This plate clamps the clear dome onto the bow of an underwater vehicle's hull, joins the hull to the deck above it, and is the vehicle's front foot. Heights are from the floor, widths from the centre plane.

- Hull axis at 68 mm; the hull's collar is 118 mm across.
- Dome: 96 mm across at its root, with a flat rim 118 mm across against the plate's back.
- Six M3 screws on a 109 mm circle pass through plate and rim. They stand 6° clockwise of upright, seen from the front, and the bow must turn at least 3° either way to level the picture.
- Deck: two M3 nuts at 39 mm either side, height 124 mm, in ears flush with the dome's rim.
- When the vehicle is dragged out by its tether, the deck pulls aft with 440 N at each nut.
- Fresh and sea water; 100 a year.

The deck screws decide the thickness. They sit 68.2 mm from the hull's axis, 9.2 mm beyond the collar that backs the plate. With about 25 mm of width bending there, 440 N gives 440 × 9.2/(25 × 3²/6) = 108 MPa in 3 mm sheet, against a yield of 190 for 5052-H32. In 2 mm it would be 243 MPa and the corners would fold.

Laser cutting and one bend make the whole part. The upright is 90 mm wide and swells to a 118 mm round, so it backs the dome's full rim. A 97 mm hole clears the dome's root by 0.5 mm a side. The six screw holes are curved slots, 19° between end centres, which take the 6° offset and still let the bow roll. The lower edge folds back under the hull into a 14 mm foot with a 3 mm inside radius. Black anodising protects it in water.

CAD program (CadQuery, mm):

```python
"""Front plate. Its front face is y = 0."""

import math

import cadquery as cq

M3_CLEAR = 3.4
SHEET, BEND_R = 3, 3  # one gauge with the deck, sized for the tether's pull
BEND_OUT = SHEET + BEND_R
AXIS_Z = 68
FLANGE_D = 118
BOLT_PCD = 109
BOLT_SLOT = 19
PLATE_W, PLATE_TOP, FOOT_L, DOME_HOLE = 90, 131, 14, 97
EAR_X = 39
EAR_Z = 124


def same(a, b):
    return abs(a - b) < 0.01


def polar(radius, angle):
    a = math.radians(angle)
    return radius * math.cos(a), radius * math.sin(a)


def roll_slots():
    """Six curved slots on the hull's bolt circle, through the upright part."""
    slots = cq.Workplane("XZ", origin=(0, 0, AXIS_Z))
    inner, outer = (BOLT_PCD - M3_CLEAR) / 2, (BOLT_PCD + M3_CLEAR) / 2
    for k in range(6):
        middle = 90 + 60 * k
        start, end = middle - BOLT_SLOT / 2, middle + BOLT_SLOT / 2
        slots = (
            slots.moveTo(*polar(outer, start))
            .threePointArc(polar(outer, middle), polar(outer, end))
            .tangentArcPoint(polar(inner, end), relative=False)
            .threePointArc(polar(inner, middle), polar(inner, start))
            .tangentArcPoint(polar(outer, start), relative=False)
            .close()
        )
    return slots.extrude(-SHEET)


def front_face(bottom):
    """The front plate's upright part, down to bottom."""
    flange = cq.Workplane("XZ", origin=(0, 0, AXIS_Z)).circle(FLANGE_D / 2).extrude(-SHEET)
    dome_hole = cq.Workplane("XZ", origin=(0, 0, AXIS_Z)).circle(DOME_HOLE / 2).extrude(-SHEET)
    ear_holes = (
        cq.Workplane("XZ")
        .pushPoints([(-EAR_X, EAR_Z), (EAR_X, EAR_Z)])
        .circle(M3_CLEAR / 2)
        .extrude(-SHEET)
    )
    return (
        cq.Workplane("XZ")
        .center(0, (PLATE_TOP + bottom) / 2)
        .rect(PLATE_W, PLATE_TOP - bottom)
        .extrude(-SHEET)
        .edges("|Y and >Z")
        .fillet(5)
        .union(flange)
        .edges("|Y")
        .filter(lambda e: same(abs(e.Center().x), PLATE_W / 2) and abs(e.Center().z - AXIS_Z) < 45)
        .fillet(4)
        .cut(dome_hole)
        .cut(roll_slots())
        .cut(ear_holes)
    )


foot = (
    cq.Workplane("YZ")
    .moveTo(0, BEND_OUT + 1)
    .lineTo(0, BEND_OUT)
    .tangentArcPoint((BEND_OUT, 0), relative=False)
    .lineTo(FOOT_L, 0)
    .lineTo(FOOT_L, SHEET)
    .lineTo(BEND_OUT, SHEET)
    .tangentArcPoint((SHEET, BEND_OUT), relative=False)
    .lineTo(SHEET, BEND_OUT + 1)
    .close()
    .extrude(PLATE_W / 2, both=True)
    .edges("|Z")
    .edges(">Y")
    .fillet(3)
)

result = front_face(BEND_OUT).union(foot)
```
